Cold liquid leaves a chiller's tank through the floor and runs down a hose to the pump. The outlet fitting is wanted.

- Tank floor: 1 mm stainless steel 304 with a 13.2 mm hole. Nothing may stand up inside, or the tank won't drain.
- Under the floor lie 20 mm of insulation with a 16 mm hole round the fitting.
- Hose: silicone, 13 mm bore, 19 mm outside. It is pushed on by 20 mm, below the insulation, and held by a clamp 6 mm wide.
- Flow about 4 L/min to a pump that cannot draw against much resistance.
- Water and glycol, -15 °C to room temperature. The joint to the floor is never undone.
- Yearly need: 1,000.

Since the joint is permanent and the floor is 304, the fitting is 304 as well and is welded in. It is turned from bar in one piece.

A 13 mm spigot, 1 mm long, fills the floor's hole and ends flush inside, so liquid runs out over it. Behind it a shoulder 16 mm in diameter and 3 mm thick bears on the floor from below, sets the depth and gives the weld some metal.

The stub reaches 41 mm below the floor: 20 mm through the insulation and 21 mm for the hose. Two ridges stand 0.5 mm proud of the 13 mm neck within the first 10.5 mm, which leaves plain neck behind them for the clamp. The tip is 12.2 mm, to start the hose.

The bore is 9 mm. At 4 L/min the liquid moves at 67 cm³/s through 0.64 cm², about 1 m/s, and the neck's wall is still 2 mm.

The model, in CadQuery:

```python
"""Hose stub."""

import cadquery as cq

STAINLESS = 1
BOSS_D = 16
SPIGOT_D = 13
STUB_L = 41
BARB_D = 13
BARB_BORE = 9


def barb(tip, d=BARB_D):
    """Profile of two hose ridges, from the tip onward."""
    return [(d / 2 + r, tip + z) for r, z in ((-0.4, 0), (0.5, 5), (0, 5.5), (0.5, 10), (0, 10.5))]


def boss(length):
    """Shoulder and spigot by which a fitting is welded into the tank's floor."""
    return [(BOSS_D / 2, -length), (BOSS_D / 2, 0), (SPIGOT_D / 2, 0), (SPIGOT_D / 2, STAINLESS)]


STUB = [*barb(-STUB_L), (BARB_D / 2, -3), *boss(3)]

result = (
    cq.Workplane("XZ")
    .polyline([(BARB_BORE / 2, -STUB_L), *STUB, (BARB_BORE / 2, STAINLESS)])
    .close()
    .revolve(360, (0, 0, 0), (0, 1, 0))
)
```
